- Ties one strut of a folding camera to its hinged bed and stops the strut when it is fully open.
- Datum: strut's foot pivot; sideways sizes from the camera's middle plane; forward is away from the body.
- Bed: steel, with a flat ledge 4.7 mm below the pivot, from 31 to 34.5 mm sideways.
- Foot pin: 2.0 mm end, shouldered at 30.4 mm.
- Stop head on the strut: 6 mm across, centred 4.5 forward and 6.0 up, between 29.0 and 30.5 mm. It arrives from above and behind, square to the line from the pivot.
- Strut parts turn outboard of 30.5 mm. They sweep 4.1 mm round the pivot and hang 2.2 mm below it further forward. One rivet head reaches in to 29.8 mm; it stays behind the pivot and at least 4.6 mm from it.
- Loads: 21 N along the strut at 45°; about 9 N from the stop head.
- Pocket dust and damp hands. 20,000 a year.

A pivot and a stop, both standing over a ledge, suggest an angle piece. It is blanked and bent from 1 mm DC01 steel, spot-welded to the bed and painted with it.

The upright lies from 29.4 to 30.4 mm, leaving 0.1 mm to the turning strut. Behind the pivot it reaches at most 4.0 mm from the axis, so the rivet head passes 0.6 mm clear of its edge. Its 2 mm hole takes the pin's end; 21 N on 2 × 1 mm of sheet is only about 10 MPa.

The foot turns outward onto the ledge, 11 mm long and 4.7 mm wide over the bend, which gives room for welds. It starts 4.5 mm forward of the pivot, so the strut's eye can turn beside it.

A horn rises forward of the pivot. Its straight edge is tangent to the 6 mm stop head and parallel to the line from pivot to head, so the 9 N acts at the full 7.5 mm lever. The inner bend radius is 0.5 mm.

The part in FreeCAD (millimetres):

```python
"""Far bracket.

The result's origin is on the pivot's axis at the upright's inner face, 29.4 mm from the camera's middle plane.
Forward is -X, up is +Y and outward is -Z.
"""

import FreeCAD as App
import Part
from FreeCAD import Vector
from math import atan2, cos, degrees, radians, sin


def polar(radius, angle, centre=(0, 0)):
    return centre[0] + radius * cos(radians(angle)), centre[1] + radius * sin(radians(angle))


def seen_from(origin, point):
    return point[0] - origin[0], point[1] - origin[1]


def heading(origin, point):
    return degrees(atan2(point[1] - origin[1], point[0] - origin[0]))


SKIN = 0.6
HINGE = (-13, -29)
FOOT = (-52.5, -28)
STOP = (-57, -22)
BED_LEDGE = -4.3
LINK_T = 1
HEAD_D = 6
TENON_D = 2


def prism(points, direction):
    return Part.Face(Part.makePolygon(points + points[:1])).extrude(direction)


def fillet_at(shape, point, radius):
    """Round the edge whose middle is nearest to the point."""
    edge = min(shape.Edges, key=lambda e: e.CenterOfMass.distanceToPoint(point))
    return shape.makeFillet(radius, [edge])


def outline(height, *corners):
    """A plate from corners (x, y), or (x, y, radius) where they are rounded."""
    plate = prism([Vector(c[0], c[1], 0) for c in corners], Vector(0, 0, height))
    for x, y, radius in (c for c in corners if len(c) == 3):
        plate = fillet_at(plate, Vector(x, y, height / 2), radius)
    return plate


def strip(thickness, radius, floor, end, top):
    """A sheet bent up at the floor, 40 wide."""
    profile = [
        (end, 0), (floor, 0), (floor, top),
        (floor + thickness, top), (floor + thickness, thickness), (end, thickness),
    ]
    sheet = prism([Vector(-20, y, z) for y, z in profile], Vector(40, 0, 0))
    sheet = fillet_at(sheet, Vector(0, floor, 0), radius + thickness)
    return fillet_at(sheet, Vector(0, floor + thickness, thickness), radius)


def make_near_bracket():
    """The far bracket's mirror image. Its horn stops the stop head on the strut."""
    floor, way = HINGE[1] + BED_LEDGE + SKIN - FOOT[1], heading(FOOT, STOP)
    touch = polar(HEAD_D / 2, way + 90, seen_from(FOOT, STOP))
    plate = outline(
        5,
        (-15.5, -6), (-4.5, -6), (-4.5, -2.8), (3.4, -2.8, 1), (3.4, 3, 2.8), (-2, 3, 1), (-3.4, 1.9),
        polar(-2.8, way, touch), polar(1.5, way, touch), (-9.5, 5.4, 1), (-15.5, -2, 1),
    )
    tenon = Part.makeCylinder(TENON_D / 2, 5)
    return strip(LINK_T, 0.5, floor, 8, 4.7).common(plate).cut(tenon).removeSplitter()


result = make_near_bracket().mirror(Vector(0, 0, 0), Vector(0, 0, 1))
Part.show(result)
```
